- Steel body of a furnace's rising charging door. It holds the lining: 60 of fibre board against its back, then 110 of castable, poured in place.
- Datum: the door's lower edge and its outer (cold) back.
- Opening behind it: 640 wide, from 100 to 460 up. A refractory jamb, 768 wide and reaching 562 up, takes a 25 mm square rope that runs round inside the door's rim.
- Tracks on both sides leave 774 between them. Pads 3 thick go on the door's sides.
- Four wheel axles, spigots 25 across: two per side, 140 and 420 up, 121 in from the back.
- A lifting beam 50 wide sits on top, its middle 95 from the back. The drive pulls up to 5.4 kN; the finished door weighs 1.6 kN.
- Shut, it rests on two fingers that reach 38 under its ends.
- Yearly need: 20.

The body must carry wheels and lifting beam, and also act as the mould for its own lining. A pan does this: laid on its back, it is filled like a tray. I cut it from 5 mm S235, fold up four sides and weld the corners.

- **766 wide:** this leaves 4 mm to each track, for the 3 mm pads and 1 mm of play.
- **560 high:** it covers the opening with 100 mm above and below, so the rope lies wholly on the jamb.
- **175 deep:** 5 of steel, 60 of board and 110 of castable. The deep sides also stiffen the back and give the beam a full-width seat on top.
- **Axle holes 25.4 in the sides:** they are cut in the flat sheet with the outline, so all four wheels take their place from one cut. The 0.4 mm lets the spigots in before welding.
- **Inside bend radius 5,** equal to the thickness.

The part in FreeCAD (millimetres):

```python
"""Door pan, lying on its back.

The origin is the middle of the outer back; y points to the door's top, z to its hot side."""

import FreeCAD as App
import Part
from FreeCAD import Vector

X = Vector(1, 0, 0)
Z = Vector(0, 0, 1)
SIDES = (-1, 1)
SHELL_W = 1630
MID_X = SHELL_W / 2
PAN_GAP = 0.3
PILOT_PLAY = 0.4
PORCH_Y = 3195
PORCH_Z = 780
POST_W = 140
POST_T = 8
DOOR_W = 766
DOOR_H = 560
DOOR_D = 175
DOOR_T = 5
DOOR_GAP = 3
DOOR = Vector(MID_X, PORCH_Y + POST_T + DOOR_GAP + DOOR_D, PORCH_Z + DOOR_H / 2)  # middle of its back on the furnace, where y runs out through the door and z up
WHEEL_D = 110
WHEEL_PITCH = 280
AXLE_D = 25
CAM_H = 12
WHEEL_Y = PORCH_Y + POST_W - POST_T - CAM_H - WHEEL_D / 2
WHEEL_Z = [(DOOR_H + s * WHEEL_PITCH) / 2 for s in SIDES]  # heights above the door's lower edge


def rounded_block(w, l, h, r, z=0):
    """Block centred on the z axis, with its two lower edges along y rounded."""
    block = Part.makeBox(w, l, h, Vector(-w / 2, -l / 2, z))
    edges = [e for e in block.Edges
             if abs(e.CenterOfMass.z - z) < 1e-6 and abs(abs(e.CenterOfMass.x) - w / 2) < 1e-6]
    return block.makeFillet(r, edges)


def pan(w, l, depth, t):
    """Sheet with four flanges folded up on a radius of its thickness; they meet at their inner edges."""
    parts = []
    for across, along, turn in ((w, l, 0), (l, w, 90)):
        outside = rounded_block(across, along - 4 * t, depth, 2 * t)
        inside = rounded_block(across - 2 * t, along, depth, t, t)
        pieces = [outside.cut(inside)]
        length = along - 2 * t - 2 * PAN_GAP
        for s in SIDES:
            corner = Vector(s * (across - t) / 2 - t / 2, -length / 2, 2 * t)
            pieces.append(Part.makeBox(t, length, depth - 2 * t, corner))
        parts += [piece.rotated(Vector(0, 0, 0), Z, turn) for piece in pieces]
    return parts[0].multiFuse(parts[1:]).removeSplitter()


# middle of each axle hole on the outer face, and the way out
AXLES = [(Vector(s * DOOR_W / 2, z - DOOR_H / 2, DOOR.y - WHEEL_Y), X * s) for s in SIDES for z in WHEEL_Z]

door = pan(DOOR_W, DOOR_H, DOOR_D, DOOR_T)
for at, way in AXLES:
    door = door.cut(Part.makeCylinder((AXLE_D + PILOT_PLAY) / 2, DOOR_T, at, way * -1))

result = door
Part.show(result)
```
